Design the inner half of a toy-sized gearbox, 40,000 a year. The same part must serve left and right wheels. Datum: the output axis at the seam; x forward, z out from the seam, sizes in mm.

- Output shaft 5.4 across at x 0, pressing sideways with up to 20 N.
- Gear pin 2 across at x -11.25, ending at z 9.9.
- Greased gears turn up to z 7.8, within 9.5 of the shaft and 7.4 of the pin.
- Motor: 20.1 round with flats 15.1 apart, lying along x in the seam. Front at x -25.5, with a boss 6.1 across and 1.6 long.
- A plate 12 wide, from x -26.5 to -14.5, lies on the outside at z 9.4; M3 screws pass at x -20.5, y ±8.75.
- The other half has pegs 1.5 x 2.5 at (8.3, ±8.3) and (-7, ±9.4), and pilots for 2 mm tapping screws at (-22.5, ±4.8).
- A strap round the motor, with a 5 wide window starting at x -30.2, must be caught.
- The deck is at y 11.5 or -11.5.

At 40,000 a year with this many seats in one piece, I mould it in ABS. It is symmetrical about y = 0, so one mould serves both sides of the car.

The walls are 1.3 mm, which puts the inner floor at 8.1, 0.3 mm above the gears. The shaft runs directly in a 5.6 mm bore in that wall: 20 N over 5.4 x 1.3 mm is 2.8 MPa, so no bush is needed. The gear pin ends 0.5 mm beyond the outer face, so a 4 mm peg stands 2 mm proud there and closes over it.

Posts from the floor carry the screws and take the pegs, so the halves meet solidly when the plates are clamped. The tapping screws' heads sink 2 mm into the face, clear of the plate.

A neck 11 mm long wraps half the motor. On its flat is a hook with a 0.8 mm barb for the strap, and a window under the barb lets the mould form it without a slide. The walls have 0.7 degrees of draft.

The part in CadQuery (millimetres):

```python
"""Gear cover. The inner half: its locating peg holds the end of the gear pin."""

from math import radians, tan
import cadquery as cq

SIDES = (1, -1)
DRAFT = 0.7  # degrees, on moulded walls
M3_HOLE = 3.2
M2_HOLE = 2.2
TAPPING_SEAT = 4
CASE_W, CASE_T, CASE_FRONT, CASE_BACK, CASE_CORNER, CASE_WALL = 23, 18.8, 11.3, -25.5, 5, 1.3
NECK_END, NECK_R, NECK_HALF = -36.5, 11.3, 8.8
LUG_END, LUG_W, LUG_T, LUG_HOLE_X, LUG_HOLE = 16.5, 5.2, 2.8, 13.8, 2.8
MOUNT_X, MOUNT_PITCH = -20.5, 17.5
CASE_SCREWS, CASE_SCREW_Z = [(-22.5, 4.8), (-22.5, -4.8)], 7.4
CASE_PEGS = [(8.3, 8.3), (8.3, -8.3), (-7, 9.4), (-7, -9.4)]
PEG_D = 1.6
LOCATOR_D, LOCATOR_H = 4, 2
HOOK_X, HOOK_L, HOOK_W, HOOK_GAP, HOOK_T, HOOK_BARB = -30.2, 1.4, 4.6, 1.2, 1, 0.8
SHAFT_D = 5.4
SHAFT_PLAY = 0.2
MOTOR_D = 20.1
MOTOR_FLATS = 15.1
MOTOR_BOSS_D = 6.1
MOTOR_BOSS_H = 1.6
MODULE = 0.5
CROWN_PINION, LARGE_WHEEL = (9, 0.45, 1, 1.6), (36, -0.45, 1.4, 1.2)
PIN_X = -MODULE * (CROWN_PINION[0] + LARGE_WHEEL[0]) / 2
PIN_L = 18
PIN_SOCKET = 2.05


def case_plan(inset):
    return (
        cq.Sketch()
        .push([((CASE_FRONT + CASE_BACK) / 2, 0)])
        .rect(CASE_FRONT - CASE_BACK - 2 * inset, CASE_W - 2 * inset)
        .reset()
        .vertices(">X")
        .fillet(CASE_CORNER - inset)
        .reset()
    )


def neck(radius, half, start, end):
    """Half of a round body with a flat, along x; its ends have draft."""
    return (
        cq.Workplane("XY")
        .center((start + end) / 2, 0)
        .rect(abs(end - start), 4 * radius)
        .extrude(half, taper=DRAFT)
        .intersect(cq.Workplane("YZ").circle(radius).extrude(100, both=True))
    )


def cones(points, bottom_radius, top_radius, height):
    """Upright cones that stand on z = 0."""
    cone = cq.Solid.makeCone(bottom_radius, top_radius, height)
    return cq.Workplane("XY").pushPoints(points).eachpoint(lambda loc: cone.moved(loc))


def cored(d, depth):
    """Both radii and the height of a moulded hole that is d at its far end."""
    return d / 2 + depth * tan(radians(DRAFT)), d / 2, depth


def case_half():
    """What both halves of the gearbox share. The seam lies on z = 0."""
    half, floor = CASE_T / 2, CASE_T / 2 - CASE_WALL
    mounts = [(MOUNT_X, side * MOUNT_PITCH / 2) for side in SIDES]

    lug = (
        cq.Workplane("XY", origin=(CASE_FRONT - 1, 0, 0))
        .box(LUG_END - CASE_FRONT + 1, LUG_W, LUG_T / 2, centered=(False, True, False))
        .edges("|Z")
        .fillet(0.8)
        .cut(cq.Workplane("XY").center(LUG_HOLE_X, 0).circle(LUG_HOLE / 2).extrude(LUG_T))
    )
    motor_boss = (
        cq.Workplane("YZ", origin=(CASE_BACK, 0, 0))
        .circle(MOTOR_BOSS_D / 2 + 0.05)
        .extrude(MOTOR_BOSS_H + 0.3, both=True)
    )

    # strap hook; the window under its barb frees the mould
    barb, top = NECK_HALF + HOOK_GAP, NECK_HALF + HOOK_GAP + HOOK_T
    hook = (
        cq.Workplane("XZ")
        .polyline([
            (HOOK_X - HOOK_L - 0.8, NECK_HALF),
            (HOOK_X, NECK_HALF),
            (HOOK_X, barb),
            (HOOK_X + HOOK_BARB, barb),
            (HOOK_X + HOOK_BARB, top),
            (HOOK_X - HOOK_L / 2, top),
        ])
        .close()
        .extrude(HOOK_W / 2, both=True)
    )
    window = cq.Workplane("XY", origin=(HOOK_X, 0, 0)).box(
        HOOK_L, HOOK_W + 0.4, NECK_HALF, centered=(False, True, False)
    )

    return (
        cq.Workplane("XY")
        .placeSketch(case_plan(0))
        .extrude(half, taper=DRAFT)
        .faces(">Z")
        .edges("not <X")
        .fillet(0.7)
        .union(neck(NECK_R, NECK_HALF, CASE_BACK + 1, NECK_END))
        .union(lug)
        .cut(cq.Workplane("XY").placeSketch(case_plan(CASE_WALL)).extrude(floor, taper=DRAFT))
        .union(cones(mounts, 2.6, 2.7, floor))
        .union(cones(CASE_SCREWS, 2, 2.6, floor))
        .union(cones(CASE_PEGS, PEG_D / 2 + 0.9, PEG_D / 2 + 1, floor))
        .cut(neck(MOTOR_D / 2 + 0.05, MOTOR_FLATS / 2 + 0.05, CASE_BACK + 0.1, NECK_END - 1))
        .cut(motor_boss)
        .union(hook)
        .cut(window)
        .cut(cones(mounts, *cored(M3_HOLE, half)))
    )


locator = cones([(PIN_X, 0)], LOCATOR_D / 2 + 0.1, LOCATOR_D / 2, LOCATOR_H).translate((0, 0, CASE_T / 2))
pin_socket = (
    cq.Workplane("XY")
    .center(PIN_X, 0)
    .circle(PIN_SOCKET / 2)
    .extrude(PIN_L - CASE_T / 2 + CASE_WALL + 0.2)
)
shaft_hole = cq.Workplane("XY").circle((SHAFT_D + SHAFT_PLAY) / 2).extrude(CASE_T)

cover = (
    case_half()
    .union(locator)
    .cut(pin_socket)
    .cut(shaft_hole)
    .cut(cones(CASE_PEGS, *cored(PEG_D - 0.2, CASE_T / 2 - CASE_WALL)))
    .copyWorkplane(cq.Workplane("XY", origin=(0, 0, CASE_T / 2)))
    .pushPoints(CASE_SCREWS)
    .cboreHole(M2_HOLE, TAPPING_SEAT, CASE_T / 2 - CASE_SCREW_Z)
)

result = cover
```
